The last piece of a kitchen robot arm carries the gripper on a standard ISO 9409-1-50-4-M6 face. Its other end meets the wrist joint at a seam, the datum: a 66 mm spigot reaches 8 mm below the seam and 4 mm above it, where its 71.4 mm collar sits on the part, with eight M3 threads round it at the seam and a 3 mm dowel that stands out 1.5 mm. Seen from the wrist and counted anticlockwise from the M8 socket, one thread is at 0 degrees and the dowel at 281. An index groove at 180 degrees lines up with the wrist's when the joint stands at 90. The wrist is 80 mm across. Between the two must fit a circuit board of 60 mm, cut flat 21 mm from its middle on the M8 socket's side, on three M2.5 screws at 70, 160 and 270 degrees on a 48 mm circle, an M8 panel socket facing sideways and a 2.9 mm light pipe. The tool face may lie at most 45 mm below the seam. The wrist gives 24 Nm lastingly and 70 Nm at its peak, in oily air that is wiped down. 500 a year.

One end is a standard and the other a given spigot, so the design lies in the space between. The part is nearly all round, and at 500 a year bar turning needs no die; I use bare 6061.

The 66 mm bore simply runs on below the spigot to make the board's room, which leaves a 7 mm wall. The floor is 13 mm thick under the M6 holes. They are threaded for 8.5 mm, and their drill points end about 1 mm short of the board's room, so no wash water gets in that way. With that floor the tool face comes to 36 mm below the seam.

The face has the standard's 63 mm pilot, 31.5 mm recess and 6 mm dowel hole. At the seam the screws are countersunk into a neck of 75 mm, which leaves room for a cover band, and an O-ring groove lies behind them.

CAD program (CadQuery, mm):

```python
"""Tool flange."""

import cadquery as cq

TOOL_LENGTH = 36  # seam of joint 6 to the flange face
PITCH = {2.5: 0.45, 3: 0.5, 4: 0.7, 5: 0.8, 6: 1, 8: 1.25}
TAP_DRILL = {2.5: 2.05, 3: 2.5, 4: 3.3, 5: 4.2, 6: 5, 8: 6.8}
CLEARANCE = {2.5: 2.9, 3: 3.4, 4: 4.5, 5: 5.5, 6: 6.6, 8: 9}
CENTRE = 0.01
EDGE = 0.5
NECK_ROOT = -3.5
NECK_END = 4
SEAM_GROOVE = (1.15, -6.4, -4.4)
KEY = (3, 8)
KEYWAY = 2.4
KEYWAY_R = 1
KEY_FLOOR = -KEY[0] / 2 - 0.3
BAND_T = 2.5
SEAM_SINK = 6.8
MARK_W, MARK_OUT, MARK_L = 1.5, 0.3, 5  # index grooves: the cutter, and how far its centre stands off the skin
TOOL_MARK = 180

D = 80
NECK = D - 2 * BAND_T
SPIGOT = 66
SEAM_SCREWS = 8
KEY_ANGLE = 281  # angle of the seam's dowel

DOWEL = 6
ISO_PILOT, ISO_CIRCLE, ISO_RECESS, ISO_DEPTH, ISO_THREAD = 63, 50, 31.5, 6, 8.5
TOOL_RIM, TOOL_SOCKET_Z = 82, -18
LIGHT_Z, LIGHT_ANGLE = -16, 188
TOOL_FLOOR = -23
TOOL_POST_R = 24
TOOL_POST_ANGLES = (70, 160, 270)
TOOL_POST_THREAD = 7.2


def turned(points):
    """A solid turned about z, from the (diameter, height) corners of its half section."""
    return (
        cq.Workplane("XZ")
        .polyline([(d / 2, z) for d, z in points])
        .close()
        .revolve(360, (0, 0, 0), (0, 1, 0))
    )


def circle_of(diameter, z, angles, down=False):
    """Places on a bolt circle; their z points out of the face."""
    return [
        cq.Location((0, 0, 0), (0, 0, 1), a)
        * cq.Location((diameter / 2, 0, z), (1, 0, 0), 180 if down else 0)
        for a in angles
    ]


def radial(diameter, z, angles):
    """Places round a cylinder; their z points outward."""
    return [
        cq.Location((0, 0, 0), (0, 0, 1), a)
        * cq.Location((diameter / 2, 0, z), (0, 1, 0), 90)
        for a in angles
    ]


def drill_depth(d, depth):
    return depth + 2 * PITCH[d]


def tapped(d, depth):
    """A blind tapped hole under z = 0, with its tap drill."""
    core, end = TAP_DRILL[d], drill_depth(d, depth)
    return turned([(0, 0.2), (d, 0.2), (d, -depth), (core, -depth), (core, -end), (0, -end - 0.3 * core)])


def drilled(d, depth, sink=0):
    """A plain or countersunk hole under z = 0."""
    mouth = [(0, 1), (sink + 2, 1), (d, (d - sink) / 2)] if sink else [(0, 0.2), (d, 0.2)]
    return turned([*mouth, (d, -depth), (0, -depth)])


def holes(body, tool, places):
    for place in places:
        body = body.cut(cq.Workplane(obj=tool.val().moved(place)))
    return body


face = -TOOL_LENGTH
outside = [
    (ISO_PILOT - 1, face), (ISO_PILOT, face + 0.5), (ISO_PILOT, face + 3),
    (TOOL_RIM - 5, face + 3), (TOOL_RIM, face + 5.5), (TOOL_RIM, face + 14),
    (D, face + 16), (D, NECK_ROOT), (NECK, NECK_ROOT), (NECK, NECK_END),
]
recess = [(ISO_RECESS + 1, face), (ISO_RECESS, face + 0.5), (ISO_RECESS, face + ISO_DEPTH), (0, face + ISO_DEPTH)]
room = [(0, TOOL_FLOOR), (SPIGOT, TOOL_FLOOR), (SPIGOT, NECK_END - EDGE), (SPIGOT + 2 * EDGE, NECK_END)]
part = turned(outside + (recess + room)[::-1])

# Countersinks, O-ring groove and keyway of a socket.
part = holes(
    part,
    drilled(CLEARANCE[3], 8, SEAM_SINK),
    radial(NECK, 0, [k * 360 / SEAM_SCREWS for k in range(SEAM_SCREWS)]),
)
groove = (
    cq.Workplane("XY", origin=(0, 0, SEAM_GROOVE[1]))
    .circle(SPIGOT / 2 + SEAM_GROOVE[0])
    .extrude(SEAM_GROOVE[2] - SEAM_GROOVE[1])
)
part = part.cut(groove)

# The keyway for the spigot's dowel, inside the neck and under the spigot's collar, and the index groove beside the band
keyway = (
    cq.Workplane("XY", origin=(SPIGOT / 2, 0, KEY_FLOOR))
    .rect(2 * KEYWAY, KEY[0] + 2 * CENTRE)
    .extrude(NECK_END - KEY_FLOOR + 1)
    .edges("|Z")
    .fillet(KEYWAY_R)
    .rotate((0, 0, 0), (0, 0, 1), KEY_ANGLE)
)
part = part.cut(keyway)
part = holes(part, drilled(MARK_W, MARK_L), circle_of(D + 2 * MARK_OUT, NECK_ROOT, [TOOL_MARK]))

part = holes(part, tapped(6, ISO_THREAD), circle_of(ISO_CIRCLE, -TOOL_LENGTH, [45, 135, 225, 315], down=True))
part = holes(part, drilled(DOWEL, 7), circle_of(ISO_CIRCLE, -TOOL_LENGTH, [0], down=True))
part = holes(part, tapped(2.5, TOOL_POST_THREAD), circle_of(2 * TOOL_POST_R, TOOL_FLOOR, TOOL_POST_ANGLES))

TOOL_SOCKET_FACE = D / 2 - 1
socket = cq.Workplane("YZ", origin=(TOOL_SOCKET_FACE, 0, TOOL_SOCKET_Z))
part = part.cut(socket.circle(6.5).extrude(5))
part = part.cut(socket.circle(4).extrude(TOOL_RIM / 2 - 10 - TOOL_SOCKET_FACE))

part = holes(part, drilled(3, 9), radial(D, LIGHT_Z, [LIGHT_ANGLE]))  # status light

result = part
```
